This bracket hangs a laser welding head on a robot's flange and feeds shielding gas to a pipe. Datum: the centre of the flange's face, which looks down.

The flange is ISO 9409-1-40-4-M6: four M6 on a 40 mm circle, a 25 mm recess, and a 6 mm dowel hole 20 mm to the rear. The head's flat back stands 80 mm in front. Its M5 threads, 10 mm deep, are at ±24 mm across, 44 and 88 mm down. The gas pipe has an M16 × 1.5 end, 10 mm long. Its shoulder seats 64 mm in front and 105 mm down, and it leans forward by 32° from the vertical. Gas arrives at the left side through an M6 hose elbow.

With the arm's jerks the head pulls with 170 N, 150 mm in front. It may be taken off and must return in line. Forty a year.

Head, flange and pipe have to keep their places to each other, so one piece milled from 6061-T6 carries all three. It is 60 mm wide: a 10 mm plate under the flange and a 42 mm deep block behind the head. At the edge of the 50 mm flange the head's pull gives 170 × 125 / (60 × 10² / 6) = 21 MPa.

A 24.96 mm spigot, 4 mm high, centres the bracket in the flange, and a pressed dowel sets its angle. The M5 × 50 screws pass through the block from behind and get 8 mm of thread in the head. They don't bring a head that was taken off back in line: in their 5.5 mm holes it can shift by 0.25 mm each way and turn by 0.4°. Two 5 × 16 dowels do, pressed 10 mm deep into the block's front face, one 24 mm toward the elbow's side and 66 mm down, the other 12 mm toward the far side and 88 mm down. They stand out by 6 mm, and without holes for them the head doesn't seat. So its designer is asked for two, both 8 mm deep in the head's back: a hole reamed to 5 H7 for the first dowel and, in line with it, a slot 5.02 mm wide and 6 mm long for the second. The slot's play of 0.02 mm, over the 42 mm between the dowels, leaves a turn of 0.03°.

The block's underside is cut at 32°, so the pipe's shoulder seats squarely. That thread is cut with the piece tilted in soft jaws. From its floor a 6 mm bore meets a 5 mm cross bore from the elbow's thread, so the gas needs no hose of its own to the pipe. The plate runs on 48 mm behind the flange's centre. The finish is black anodising.

The model, in build123d:

```python
"""Head bracket."""

import math
from functools import cache
from build123d import *

def polar(radius, angle, centre=(0, 0)):
    return (centre[0] + radius * math.cos(math.radians(angle)), centre[1] + radius * math.sin(math.radians(angle)))


def circle_of(diameter, count, start=0, centre=(0, 0)):
    return [polar(diameter / 2, start + 360 * k / count, centre) for k in range(count)]


LEAD_IN = 0.5  # chamfer that a profile gets unless told otherwise; nothing in this part has it
TIGHT = 0.01  # the holes for the pressed dowels are reamed smaller by twice this
SLIP = 0.04  # a spigot in its seat
PITCH = {3: 0.5, 4: 0.7, 5: 0.8, 6: 1, 8: 1.25, 10: 1.5, 12: 1.75, 16: 2, 20: 2.5}
CLEARANCE = {3: 3.4, 4: 4.5, 5: 5.5, 6: 6.6, 8: 9, 10: 11, 16: 17.5}
TOOL_HOLES = circle_of(40, 4, 45)
TOOL_DOWEL = (0, 20)
TOOL_RECESS = 25
HEAD_BACK = -80
BRACKET_W, BRACKET_T, BRACKET_BACK, BRACKET_TAIL = 60, 10, -38, 48
HEAD_SCREWS = [(x, z) for x in (-24, 24) for z in (-44, -88)]
HEAD_DOWELS = ((-24, -66), (12, -88))  # 5 x 16, of which 6 stand out into the head's back: the first into a hole, the second into a slot
GAS_AT, GAS_SLANT, GAS_INLET_Z = (-64, -105), 32, -78
GAS_INLET = (GAS_AT[0] + (GAS_INLET_Z - GAS_AT[1]) * math.tan(math.radians(GAS_SLANT)), GAS_INLET_Z)
WAYS = {sign + name: Vector(*(float(sign + "1") * (k == i) for k in range(3))) for i, name in enumerate("XYZ") for sign in "+-"}
MACHINING = {}  # for each piece: its blank, and the list of what is drilled, tapped, bored and faced in it


def spots(way, level, points=((0, 0),), frame=Location()):
    """Places on a face that looks along way and lies at that level; points give the two other coordinates."""
    k = "XYZ".index(way[1])
    return [frame * Location(Plane((*p[:k], level, *p[k:]), (0, 1, 0) if k == 0 else (1, 0, 0), WAYS[way])) for p in points]


def rod(diameter, low, high, at=(0, 0), frame=Location()):
    return frame * Solid.make_cylinder(diameter / 2, abs(high - low), Plane((*at, min(low, high))))


def profile(points, chamfer=LEAD_IN):
    """Half the section of a round piece from (diameter, z) points, with its square outer corners chamfered."""
    points = [Vector(d / 2, 0, z) for d, z in points]
    triples = list(zip(points[-1:] + points, points, points[1:] + points[:1]))
    sense = sum(p.cross(b).Y for _, p, b in triples)
    result = []
    for a, p, b in triples:
        u, v = (p - a).normalized(), (b - p).normalized()
        size = min(chamfer, 0.4 * (p - a).length, 0.4 * (b - p).length)
        result += [p - u * size, p + v * size] if size and p.X > 0 and abs(u.dot(v)) < 0.01 and u.cross(v).Y * sense > 0 else [p]
    return Face(Wire.make_polygon(result))


def stepped(outside, inside=None, chamfer=LEAD_IN):
    """A profile from lists [z, diameter, z, diameter, ..., z] of the steps outside and inside."""
    walk = lambda steps: [(steps[k], z) for k in range(1, len(steps), 2) for z in (steps[k - 1], steps[k + 1])]
    return profile(walk(outside) + walk(inside or [outside[0], 0, outside[-1]])[::-1], chamfer)


def machine(piece, kind, places, cutter, **sizes):
    if not hasattr(piece, "blank"):
        piece.blank, piece.cuts = piece.part, []
    piece.cuts += [dict(kind=kind, at=place, **sizes) for place in places]
    add([place * cutter for place in places], mode=Mode.SUBTRACT, clean=False)


def bit(steps, above):
    return Solid.revolve(stepped([above, *steps], chamfer=0), 360, Axis.Z)


def drill(piece, places, diameter, depth, through=True, above=1):
    machine(piece, "drill", places, bit([diameter, -depth - through], above), d=diameter, depth=depth, through=through, above=above)


def tap(piece, places, size, depth, through=False, pitch=None, above=1):
    """A thread, drawn at its major diameter; a blind one is drilled three pitches deeper, a through one is tapped two pitches past the wall."""
    pitch = pitch or PITCH[size]
    core = round(size - pitch + 0.001, 1)
    steps = [size, -depth - 2 * pitch, core, -depth - 4 * pitch] if through else [size, -depth, core, -depth - 3 * pitch]
    machine(piece, "tap", places, bit(steps, above), d=size, core=core, pitch=pitch, depth=depth, through=through, above=above)


def before_reaming(diameter):
    return round(diameter) - (0.2 if diameter < 13 else 0.5)


def ream(piece, places, diameter, depth, through=False, above=1):
    steps = [diameter, -depth - 1] if through else [diameter, -depth, before_reaming(diameter), -depth - 2]
    machine(piece, "ream", places, bit(steps, above), d=diameter, depth=depth, through=through, above=above)


def finished(piece):
    result = piece.part
    MACHINING[id(result)] = (piece.blank, piece.cuts)
    return result


GAS_FRAME = Pos(0, *GAS_AT) * Rot(-GAS_SLANT, 0, 0)


@cache
def make_head_bracket():
    slant = lambda y: (y, GAS_AT[1] - (y - GAS_AT[0]) * math.tan(math.radians(GAS_SLANT)))
    heel = slant(BRACKET_BACK - 10)
    with BuildPart() as bracket:
        with BuildSketch(Plane.YZ):
            Polygon((BRACKET_TAIL, 0), (HEAD_BACK, 0), slant(HEAD_BACK), heel, (BRACKET_BACK, heel[1]), (BRACKET_BACK, -BRACKET_T), (BRACKET_TAIL, -BRACKET_T), align=None)
        extrude(amount=BRACKET_W / 2, both=True)
        add(rod(TOOL_RECESS - SLIP, 0, 4))
        drill(bracket, spots("+Z", 0, TOOL_HOLES), CLEARANCE[6], BRACKET_T)
        ream(bracket, spots("+Z", 0, [TOOL_DOWEL]), 6 - 2 * TIGHT, BRACKET_T, through=True)
        drill(bracket, spots("-Y", HEAD_BACK, HEAD_SCREWS), CLEARANCE[5], BRACKET_BACK - HEAD_BACK)
        ream(bracket, spots("-Y", HEAD_BACK, HEAD_DOWELS), 5 - 2 * TIGHT, 10)
        tap(bracket, spots("-X", -BRACKET_W / 2, [GAS_INLET]), 6, 8)
        drill(bracket, spots("-X", -BRACKET_W / 2, [GAS_INLET]), 5, BRACKET_W / 2 + 2, through=False)
        tap(bracket, spots("-Z", 0, frame=GAS_FRAME), 16, 12, pitch=1.5)
        drill(bracket, spots("-Z", 16, frame=GAS_FRAME), 6, 19, through=False)
    return finished(bracket)


result = make_head_bracket()
```
